A small fan draws air through the filter of a robot vacuum cleaner. Design its rotating wheel. Heights are measured from the motor's mounting face, along the shaft.

- Motor: 13,000 rpm, anticlockwise seen from the air inlet, 3 mN m rated and 8 peak. The knurled 2 mm shaft ends at 10 mm.
- Screw heads beside the shaft reach 3.6.
- Inlet: a round opening of 22 mm in a flat roof at 13.5, on the same axis.
- Air leaves sideways. Fixed guide walls come no nearer than 26 mm to the axis.
- The motor hangs in rubber mounts, so the wheel moves a little against the roof.
- The air has been filtered.
- One per robot, 200,000 a year.

The air turns from axial to radial, so this is a centrifugal wheel. I give it 50 mm diameter, which leaves 1 mm to the guide walls. Tip speed is π × 0.05 × 13,000 / 60 = 34 m/s, and the rim stress only about 1,050 × 34² = 1.2 MPa. ABS, injection moulded, is ample.

The fixed roof serves as the front cover, so the wheel needs only a back plate. Its vanes are open on top and come straight out of the mould. They end 0.7 mm below the roof: less would risk rubbing as the mounts flex, more would leak pressure.

The back plate is 1.3 mm thick and starts at 4.2, clear of the screw heads. Nine vanes curve backward against the rotation, about 1.4 mm thick at the foot and 1.0 at the top, with rounded feet. The hub is 6 mm long on a 2 mm bore, of which the shaft fills 5.8.

CAD program (OpenSCAD, mm):

```openscad
// Impeller.

$fn = 96;

WALL = 2.5;
SHORT_DRAFT = 1.5;  // degrees, on short walls
SMALL_ROOT_R = 0.6;
BIN_TOP = 58;
TUB_Z = BIN_TOP - WALL;
FAN_D = 50;
FAN_EYE = 22;
FAN_VANES = 9;
FAN_PLATE_Z = 42;

IMPELLER_Z = [4.2, TUB_Z - FAN_PLATE_Z - 0.7];
FAN_MOTOR = [28, 19, 7, 2, 16, 2.5, 10];

low = IMPELLER_Z[0];
high = IMPELLER_Z[1];
r = FAN_D / 2;
floor_z = low + 1.3;
eps = 0.01;

function polar(radius, angle) = radius * [cos(angle), sin(angle)];

// The centre of the circle through three points.
function arc_centre(a, b, c) =
    let (d = 2 * (a.x * (b.y - c.y) + b.x * (c.y - a.y) + c.x * (a.y - b.y)))
    [
        (a * a) * (b.y - c.y) + (b * b) * (c.y - a.y) + (c * c) * (a.y - b.y),
        (a * a) * (c.x - b.x) + (b * b) * (a.x - c.x) + (c * c) * (b.x - a.x)
    ] / d;

// Half the section of a drafted wall, half_tip wide at the tip, with a fillet at its root.
module half_section(half_tip, tip) {
    steps = 6;
    z = floor_z + SMALL_ROOT_R;
    x = half_tip + (tip - z) * tan(SHORT_DRAFT) + SMALL_ROOT_R / cos(SHORT_DRAFT);
    polygon(concat(
        [[0, low + 1], [x, low + 1]],
        [for (i = [0:steps])
            [x, z] + polar(SMALL_ROOT_R, 270 - i * (90 - SHORT_DRAFT) / steps)],
        [[half_tip, tip], [0, tip]]
    ));
}

// Curved backward; the fan turns anticlockwise, seen from above.
module vane() {
    inner = polar(FAN_EYE / 2 - 1.5, 0);
    outer = polar(r - 0.8 - SMALL_ROOT_R, -54);
    centre = arc_centre(inner, polar(0.68 * r, -32), outer);
    bend_r = norm(inner - centre);
    from = atan2(outer.y - centre.y, outer.x - centre.x);
    to = atan2(inner.y - centre.y, inner.x - centre.x);
    half_tip = 0.72 - (high - low - 1) * tan(SHORT_DRAFT);

    translate(centre) {
        rotate(from)
            rotate_extrude(angle = to - from, $fn = 192)
                translate([bend_r, 0]) {
                    half_section(half_tip, high);
                    mirror([1, 0]) half_section(half_tip, high);
                }
        // rounded ends
        for (angle = [from, to])
            rotate(angle)
                translate([bend_r, 0, 0])
                    rotate_extrude($fn = 48)
                        half_section(half_tip, high);
    }
}

// A hole with a lead-in at the mouth.
module hole(d, mouth, end, lead = 0.3) {
    translate([0, 0, mouth - eps]) {
        cylinder(h = end - mouth + 2 * eps, d = d);
        cylinder(h = lead + eps, r1 = d / 2 + lead + eps, r2 = d / 2);
    }
}

difference() {
    union() {
        translate([0, 0, low])
            cylinder(h = floor_z - low, d = FAN_D, $fn = 192);
        for (i = [0:FAN_VANES - 1])
            rotate(i * 360 / FAN_VANES)
                vane();
        // boss
        rotate_extrude()
            half_section(5.5 / 2, low + 6);
    }
    hole(FAN_MOTOR[3], low, low + 6);
}
```
